House a propeller motor that runs dry while 30 bar of sea water presses from outside. Eight a year.

Positions run aft from the mounting face on the tail.
- Tail: a 130 mm bore through a 24 mm wall, six M8 threads on a 162 mm circle. Leads of two cables, and any leaked water, must pass forward into the tail.
- Front bearing: 52 mm across, 15 mm wide, from -1 to 14 mm. A spring washer 2.4 mm high sits ahead of it.
- Shaft nose: 20 mm across, runs on forward and must guide the magnets in centrally.
- Stator: 115 mm across with an 87 mm bore, from 50 to 125 mm; its windings are 109.4 mm across and stand out 6.5 mm at each end. Glued in, it reacts 12 N m, 34 at peak.
- Stern tube: seats at 176 mm, with a 115 mm spigot 40 mm long and six M5 screws on a 128 mm circle. The spigot carries an O-ring, from 166 to 170 mm.

Room: 192 mm across for the first 26 mm, then 160 mm.

Everything here must share one axis, so I turn it from 6061-T6 bar, with bearing seat, stator bore and spigot in a single piece.

A 115.05 mm bore takes the stator against a shoulder at 50 mm. Glue holds it there: the peak torque shears the joint by only 34 000/(57.5 x π x 115 x 75) = 0.02 MPa. Ahead of it the bore is 111.4 mm and clears the windings by 1 mm all round. Then come the 52 mm bearing seat and a 20.6 mm hole. That hole holds the shaft's nose within 0.3 mm of centre while the magnets pull. It centres that end only: the magnets travel some 75 mm into the stator, and the stern tube's spigot centres the other end only over the last 40 mm. Until then the shaft must be held on the axis, as in a lathe.

The body is 140 mm across. Pressure alone would need much less: the hoop stress is 2 x 3 x 70²/(70² - 57.5²) = 18 MPa. The 12.5 mm wall is there for the six M5 threads in its end, which keep at least 3.5 mm of metal on each side.

The front spigot carries an O-ring, and the stern tube's O-ring seals in the aft end of the 115.05 mm bore. A 180 mm flange takes the M8 screws. Two 18 mm holes pass the cables, and a 6 mm hole low down drains the space ahead of the stator into the tail.

A leak at the stern tube comes in behind the glued stator. With a plain bore the stator would dam it, and it would stand (115 - 87)/2 = 14 mm deep round the aft windings before it spilled forward. So a groove 6 mm wide and 3 mm deep runs along the bottom of the stator bore, from 134 mm forward through the shoulder to 45 mm, and leads the water to the drain. With the vehicle level, 57.5 - 54.9 = 2.6 mm of water stays on the bore's floor, up to the drain's lower edge. The groove must be kept free of glue. It takes 6 mm of the joint's 361 mm girth, and the shear stays at 0.02 MPa. It ends well short of the O-ring and leaves 9.5 mm of wall. Even if it were cut so deep all round, the hoop stress would be only 2 x 3 x 70²/(70² - 60.5²) = 24 MPa.

The model, in FreeCAD:

```python
"""Motor housing. z runs aft from the mounting face, and y is up."""

from math import cos, radians, sin, tan

import FreeCAD as App
import Part
from FreeCAD import Vector

PITCH = {3: 0.5, 4: 0.7, 5: 0.8, 6: 1, 8: 1.25, 10: 1.5, 12: 1.75, 16: 2}
CLEARANCE = {3: 3.4, 4: 4.5, 5: 5.5, 6: 6.6, 8: 9, 10: 11, 12: 12.5}
GLAND = {5.33: (4.5, 6.2), 3.55: (2.8, 4.4), 2.65: (2.1, 3.6)}  # for ISO 3601-1 rings, by cord: depth, width
LEAD_IN = 0.5
SLIP = 0.05  # off the diameter of a spigot
VENT_D = 6
TAIL_BORES = (244, 216, 130)
MOTOR_L, MOTOR_D, MOTOR_FLANGE_D, MOTOR_FLANGE_T, MOTOR_BOLT_R, SPIGOT_L = 176, 140, 180, 12, 81, 14
STATOR_D = 115
STACK_Z = 50
STATOR_RIM = 2.8
MOTOR_CABLE_R = 42
STERN_BOLT_R = 64
FRONT_BEARING = (25, 52, 15)
WAVE_WASHER = (43.5, 51.6, 0.6, 2.4)  # bore, outside, sheet, fitted height: the 6205 floats against it
PILOT_D = 20
PILOT_PLAY = 0.6
LEAK_GROOVE = (6, 3, 45, 134)[:2] + (6, 134) if False else (6, 3, 45, 134)  # width, depth, from, to: it leads a leak under the stator to the drain, and stays free of glue


def polar(r, angle):
    return r * cos(radians(angle)), r * sin(radians(angle))


def circle(r, angles):
    return [polar(r, a) for a in angles]


def every(count, first=0):
    return [first + k * 360 / count for k in range(count)]


def broken(points, size=LEAD_IN):
    """A turned outline (radius, z), anticlockwise, with its square outer corners chamfered; a third number is that corner's own chamfer."""
    out = []
    for k, point in enumerate(points):
        a, b, c = (Vector(p[0], p[1], 0) for p in (points[k - 1], point, points[(k + 1) % len(points)]))
        come, go, cut = (b - a).normalize(), (c - b).normalize(), point[2] if len(point) > 2 else size
        out += [b - come * cut, b + go * cut] if cut and b.x > 0 and come.cross(go).z > 0.85 else [b]
    return [(p.x, p.y) for p in out]


def turned(points):
    corners = [Vector(r, 0, z) for r, z in points]
    section = Part.Face(Part.makePolygon(corners + corners[:1]))
    return section.revolve(Vector(0, 0, 0), Vector(0, 0, 1), 360)


def through(points, d, z, depth):
    """Cutters for through holes, from z upward."""
    return [Part.makeCylinder(d / 2, depth + 2, Vector(x, y, z - 1)) for x, y in points]


def tapped(points, m, z, depth):
    """Cutters for blind tapped holes, from z downward."""
    core = round((m - PITCH[m]) * 20) / 40
    drill_depth = depth + 3 * PITCH[m]
    cutter = turned([(0, 1.5), (m / 2, 1.5), (m / 2, -depth), (core, -depth), (core, -drill_depth),
                     (0, -drill_depth - core / tan(radians(59)))])
    return [cutter.translated(Vector(x, y, z)) for x, y in points]


BEARING_FLOOR = SPIGOT_L - FRONT_BEARING[2] - WAVE_WASHER[3]
MOTOR_HOUSING = broken([((TAIL_BORES[2] - SLIP) / 2, -SPIGOT_L, 1.5), ((TAIL_BORES[2] - SLIP) / 2, 0), (MOTOR_FLANGE_D / 2, 0), (MOTOR_FLANGE_D / 2, MOTOR_FLANGE_T), (MOTOR_D / 2, MOTOR_FLANGE_T), (MOTOR_D / 2, MOTOR_L),
                        ((STATOR_D + SLIP) / 2, MOTOR_L, 1.5), ((STATOR_D + SLIP) / 2, STACK_Z), (STATOR_D / 2 - STATOR_RIM + 1, STACK_Z), (STATOR_D / 2 - STATOR_RIM + 1, SPIGOT_L), (FRONT_BEARING[1] / 2, SPIGOT_L),
                        (FRONT_BEARING[1] / 2, BEARING_FLOOR), ((PILOT_D + PILOT_PLAY) / 2, BEARING_FLOOR, 0), ((PILOT_D + PILOT_PLAY) / 2, -SPIGOT_L)])

housing = turned(MOTOR_HOUSING)

# O-ring groove
depth, width = GLAND[3.55]
floor, over = TAIL_BORES[2] / 2 - depth, (TAIL_BORES[2] - SLIP + 0.2) / 2
housing = housing.cut(turned([(floor, -10), (over, -10), (over, -10 + width), (floor, -10 + width)]))

wide, deep, front, back = LEAK_GROOVE
r = wide / 2
y = -(STATOR_D + SLIP) / 2 - deep  # on the groove's floor, at the bottom of the bore
low, high = front + r, back - r
slot = Part.Wire([
    Part.LineSegment(Vector(r, y, low), Vector(r, y, high)).toShape(),
    Part.Arc(Vector(r, y, high), Vector(0, y, back), Vector(-r, y, high)).toShape(),
    Part.LineSegment(Vector(-r, y, high), Vector(-r, y, low)).toShape(),
    Part.Arc(Vector(-r, y, low), Vector(0, y, front), Vector(r, y, low)).toShape(),
])
housing = housing.cut(Part.Face(slot).extrude(Vector(0, 2 * deep, 0)))

tail_screws = through(circle(MOTOR_BOLT_R, every(6)), CLEARANCE[8], 0, MOTOR_FLANGE_T)
cables = through(circle(MOTOR_CABLE_R, every(2)), 18, -SPIGOT_L, 2 * SPIGOT_L)
drain = through([(0, 2 * STATOR_RIM - STATOR_D / 2)], VENT_D, -SPIGOT_L, 2 * SPIGOT_L)
stern_screws = tapped(circle(STERN_BOLT_R, every(6, 30)), 5, MOTOR_L, 12)
for cutter in tail_screws + cables + drain + stern_screws:
    housing = housing.cut(cutter)

result = housing
Part.show(result)
```
